The foot of a robot arm carries its first joint and houses the controller; 1,500 are needed a year. Heights are from the stand, angles about the vertical joint axis. Four M6 cap screws hold it on a 95 mm circle at 40°, 140°, 220° and 320°, on a stand 120 mm across. The joint's 66 mm output flange rests at height 86, with eight M4 threads on a 58 mm circle from 0° and a 3 mm dowel at 15°; a 72.5 mm ring turns with the next link from height 91, and that link, 81 mm across, starts at 94. A 64 mm board enters from below on an 80 × 3 mm plate, screwed every 90° from 0° on a 73 mm circle, its underside at 0.3, under a 0.8 mm gasket. At 180° a 46 mm square connector panel seals on a plane 43 mm from the axis, centred at 62.5, with screws 39 mm apart. Loads reach 137 N m tilting and 120 N m turning, amid dust and splashes.

The inside must be wider than its 66 mm mouth, so this is a gravity die casting in A356 with sand cores, milled at its seats and painted. The column is 81 mm across with 4 mm walls and flares to a 107 mm foot.

A 4 mm web carries the joint. The tilt puts 4 × 137 / (8 × 0.058) = 1.2 kN on the worst M4 screw, whose head lies under the web; an 18 mm hole passes the wires.

The M6 screws sit in 12 mm wide pockets on 7 mm of metal. Their 10 mm heads clear the column by 2 mm, so a key comes straight down. The 66 mm mouth passes the board with 1 mm a side and leaves a ledge for the bottom plate's gasket and threads.

The panel gets a flat pad between two pockets. Its 37 mm window has 9 mm corner radii, which leave metal for the panel's M2.5 threads.

The part in build123d (millimetres):

```python
"""Base."""

import math
from typing import NamedTuple
from build123d import *

J1_Z = 94  # joint gap above the bench
GAP = 0.4  # between two links
PITCH = {2: 0.4, 2.5: 0.45, 3: 0.5, 4: 0.7, 5: 0.8}
CLEARANCE = {2: 2.4, 2.5: 2.9, 3: 3.4, 4: 4.5, 5: 5.5, 6: 6.6}
DOWEL_D = 3
DOWEL_ANGLE = 15
LEAD_IN = 0.4
PRESS = 0.02


class Drive(NamedTuple):
    """A drive board. The link's harness plugs in at -x, power above and signals below; the bore's at -y and +y."""
    d: float
    link_mouth: float  # from the axis
    bore_mouth: float
    bore_pitch: float  # Molex Pico-Lock 2.0 in the wrist; Micro-Fit 3.0 in the arm, where the whole arm's current comes in
    signal_mouth: float
    brake_y: float  # the middle of the brake's socket, out of the bore plugs' way
    lead_r: float  # where the motor's leads come up, to be soldered into the board
    lead_d: float
    lead_pitch: float
    lead_hole: float  # in the rear plate
    solder_hole: float


ARM_DRIVE = Drive(54, 24.5, 14.7, 3, 10, 5.7, 22.7, 2, 4, 3, 1.9)


class Clamp(NamedTuple):
    """The ring that holds the crossed roller bearing against the joint's tilting moment."""
    t: float
    screw: float
    length: float
    screws: int


class Module(NamedTuple):
    """Its origin is the face of the link that holds it; its output lies at -z, its drive board at +z."""
    d: float  # housing
    frame: int  # strain wave size: pitch circle in tenths of an inch
    ratio: int
    cup: float  # flexspline, from its boss to the circular spline
    spline: float  # width of the circular spline
    pilot: float  # its spigots
    boss: float  # flexspline boss
    boss_pcd: float
    boss_screw: float
    boss_screws: int
    tie_screws: int  # through motor housing and circular spline
    tie_length: float
    stack: float  # motor laminations
    stator_bore: float
    rotor_bore: float
    out_screw: float  # output flange to the next link
    out_screws: int
    side_screw: float  # radial, under the band
    side_length: float
    side_shift: float  # one of them stands out of step, so that the module goes into its link one way only
    motor_nm: float
    slip_nm: float  # at which the brake slips: over the heaviest load, under the gear's peak
    rated_nm: float
    peak_nm: float
    speed: float
    clamp: Clamp
    drive: Drive


LARGE = Module(70, 20, 100, 11.5, 7.5, 56, 33, 24, 5, 8, 16, 45, 16, 43, 33, 4, 8, 3, 8, 15, 0.85, 1, 60, 120, 180, Clamp(3, 2.5, 8, 24), ARM_DRIVE)
CLAMP_OVER = 1.25
FLANGE_FACE = -8
FLANGE_UNDER = 2
OUT_INSET = 6
RECESS_PLAY = 0.4
WEB_T = 4
WEB_HOLE = 18


def flange_d(m): return m.d - 2 * FLANGE_UNDER


def flange_back(m): return -m.clamp.t - 0.5


LARGE_BARREL = 81
FOOT_D, FOOT_RIM, FLARE_Z, FLARE_BLEND, POCKET_EDGE = 107, 9.5, 40.5, 8, 1.2
BOLT_PCD, BOLT_ANGLES, BOLT_POCKET, BOLT_SEAT = 95, (40, 140, 220, 320), 12, 7  # M6
BASE_WALL, BASE_FLOOR, BASE_MOUTH = 4, 8.5, 66
BOTTOM_D, BOTTOM_T, BOTTOM_Z, BOTTOM_PCD, BOTTOM_SCREWS = 80, 3, 0.3, 73, 4
PANEL_X = -43
PANEL_Z = 62.5
PANEL_SIDE = 46
PANEL_CORNER = 4
PANEL_PITCH = 39
GASKET_SQUEEZED = 0.8
BOTTOM_SUNK = BOTTOM_Z + BOTTOM_T + GASKET_SQUEEZED
PANEL_WINDOW = 37
PANEL_WINDOW_R = 9
UP = (Align.CENTER, Align.CENTER, Align.MIN)


def tan(degrees):
    return math.tan(math.radians(degrees))


def polar(r, degrees, z=0.0):
    return Vector(r * math.cos(math.radians(degrees)), r * math.sin(math.radians(degrees)), z)


def corners(section):
    """The corners of a half section; (r, z, c) is one with a chamfer c."""
    points = []
    for before, (r, z, *c), after in zip(section[-1:] + section[:-1], section, section[1:] + section[:1]):
        for other in (before, after) if c else ():
            way = Vector(other[0] - r, other[1] - z).normalized() * c[0]
            points.append((r + way.X, z + way.Y))
        points += [] if c else [(r, z)]
    return points


def half_section(section):
    with BuildSketch(Plane.XZ) as sketch:
        Polygon(*corners(section), align=None)
    return sketch.sketch


def turned(section):
    with BuildPart() as part:
        revolve(half_section(section), Axis.Z)
    return part.part


class Drilled(NamedTuple):
    d: float
    depth: float
    tap: float = 0
    thread: float = 0
    pitch: float = 0
    sink: float = 0
    reamed: bool = False
    through: bool = True
    cutter: float = 0  # the countersink's own diameter, where room is short


def clear(screw, depth, sink=0, cutter=0):
    return Drilled(CLEARANCE[screw], depth, sink=sink, cutter=cutter)


def tapped(screw, thread, through=False, pitch=0):
    pitch = pitch or PITCH[screw]
    return Drilled(screw - pitch, thread if through else thread + 3 * pitch, screw, thread, pitch, through=through)


def axial(pcd, count, z, start=0, up=True):
    """Mouths of a ring of holes; their z points out of the metal."""
    return [Rot(0, 0, start + k * 360 / count) * Pos(pcd / 2, 0, z) * Rot(0 if up else 180, 0, 0) for k in range(count)]


def drill(patterns):
    """Cuts each (mouths, hole) into the part that is being built."""
    for mouths, hole in patterns:
        r, mouth, over = hole.d / 2, max(hole.tap, hole.d) / 2, (hole.cutter - hole.sink) / 2 if hole.cutter else 0.3
        section = [(0, over), (hole.sink / 2 + over, over), (mouth, mouth - hole.sink / 2)] if hole.sink else [(0, over), (mouth, over)]
        if hole.through or hole.reamed:
            section += [(mouth, -hole.depth - 0.01), (0, -hole.depth - 0.01)]
        else:
            section += [(mouth, -hole.thread), (r, -hole.thread)] * bool(hole.tap) + [(r, -hole.depth), (0, -hole.depth - r / tan(59))]
        cutter = turned(section)
        with Locations(*mouths):
            add(cutter, mode=Mode.SUBTRACT)


def placed(at, patterns):
    return [([at * mouth for mouth in mouths], hole) for mouths, hole in patterns]


def out_mouths(m, z, up=False): return axial(m.d - 2 * OUT_INSET, m.out_screws, z, up=up)


def dowel_mouth(m, z, up=False): return axial(m.d - 2 * OUT_INSET, 1, z, DOWEL_ANGLE, up)


def recess_d(m):
    return m.d + 2 * (CLAMP_OVER + RECESS_PLAY)


def socket_cut(m):
    """The pilot for an output flange, and room for the clamp ring."""
    pilot, recess, back = flange_d(m) / 2, recess_d(m) / 2, flange_back(m)
    return turned([(0, FLANGE_FACE), (pilot, FLANGE_FACE), (pilot, back, LEAD_IN), (recess, back), (recess, 1), (0, 1)])


def socket_holes(m, web):
    return [(out_mouths(m, FLANGE_FACE, up=True), clear(m.out_screw, web)),
            (dowel_mouth(m, FLANGE_FACE, up=True), Drilled(DOWEL_D + PRESS, web, reamed=True))]


BASE_SOCKET = Pos(0, 0, J1_Z)
PANEL = Location(Plane((PANEL_X, 0, PANEL_Z), x_dir=(0, 1, 0), z_dir=(-1, 0, 0)))
PANEL_SCREWS = [Pos(x * PANEL_PITCH / 2, y * PANEL_PITCH / 2) for x in (-1, 1) for y in (-1, 1)]


def base_skin(stock=0.0):
    r = LARGE_BARREL / 2
    with BuildPart() as skin:
        with BuildSketch(Plane.XZ) as profile:
            Polygon((0, -stock), (FOOT_D / 2, -stock), (FOOT_D / 2, FOOT_RIM), (r, FLARE_Z), (r, J1_Z - GAP + stock), (0, J1_Z - GAP + stock), align=None)
            fillet(profile.vertices().sort_by_distance((r, FLARE_Z))[0], FLARE_BLEND)
        revolve(axis=Axis.Z)
        with BuildSketch(Plane(PANEL).offset(stock)):
            RectangleRounded(PANEL_SIDE + 1 - 2 * stock * tan(2), PANEL_SIDE + 1 - 2 * stock * tan(2), PANEL_CORNER + 0.5 - stock * tan(2))
        extrude(amount=-12 - stock, taper=-2)
    return skin.part


def bolt_pockets(grow=0.0, reach=BOLT_POCKET):
    with BuildPart() as pockets:
        with BuildSketch(Plane.XY.offset(BOLT_SEAT - 2 * grow)):
            with Locations(*[Rot(0, 0, a) * Pos(BOLT_PCD / 2 + reach / 2, 0) for a in BOLT_ANGLES]):
                SlotCenterToCenter(reach, BOLT_POCKET + 2 * grow)
        extrude(amount=FLARE_Z)
    return pockets.part


def base_body():
    with BuildPart() as body:
        add(base_skin())
        add(bolt_pockets(), mode=Mode.SUBTRACT)
        fillet(body.edges(Select.NEW).filter_by_position(Axis.Z, BOLT_SEAT + 0.1, FLARE_Z), POCKET_EDGE)
    return body.part


def base_room(stock=0.0):
    """The cored inside, up to the web under the first joint."""
    r, roof = LARGE_BARREL / 2 - BASE_WALL, J1_Z + FLANGE_FACE - WEB_T
    with BuildPart() as room:
        revolve(half_section([(0, -stock - 1), (BASE_MOUTH / 2, -stock - 1), (BASE_MOUTH / 2, BASE_FLOOR), (FOOT_D / 2 - BASE_WALL - 1.5, BASE_FLOOR),
                              (FOOT_D / 2 - BASE_WALL - 0.5, FOOT_RIM), (r, FLARE_Z - 1), (r, roof, 2), (0, roof)]), Axis.Z)
        add(bolt_pockets(BASE_WALL), mode=Mode.SUBTRACT)
        with BuildSketch(Plane(PANEL).offset(stock + 1)):
            RectangleRounded(PANEL_WINDOW, PANEL_WINDOW, PANEL_WINDOW_R)
        extrude(amount=-stock - 20)
        with Locations((0, 0, roof - 1)):
            Cylinder(WEB_HOLE / 2, J1_Z - roof + stock + 2, align=UP)
    return room.part


def bottom_mouths(z): return axial(BOTTOM_PCD, BOTTOM_SCREWS, z, up=False)


def base_holes():
    return [([Pos(polar(BOLT_PCD / 2, a)) * Rot(180, 0, 0) for a in BOLT_ANGLES], clear(6, BOLT_SEAT)),
            (bottom_mouths(BOTTOM_SUNK), tapped(2.5, BASE_FLOOR - BOTTOM_SUNK, through=True)),
            ([PANEL * at for at in PANEL_SCREWS], tapped(2.5, 4.8))]


with BuildPart() as base:
    add(base_body())
    add(base_room(), mode=Mode.SUBTRACT)
    add(BASE_SOCKET * socket_cut(LARGE), mode=Mode.SUBTRACT)
    Cylinder(BOTTOM_D / 2 + 0.2, BOTTOM_SUNK, align=UP, mode=Mode.SUBTRACT)
    drill(base_holes() + placed(BASE_SOCKET, socket_holes(LARGE, WEB_T)))

result = base.part
```
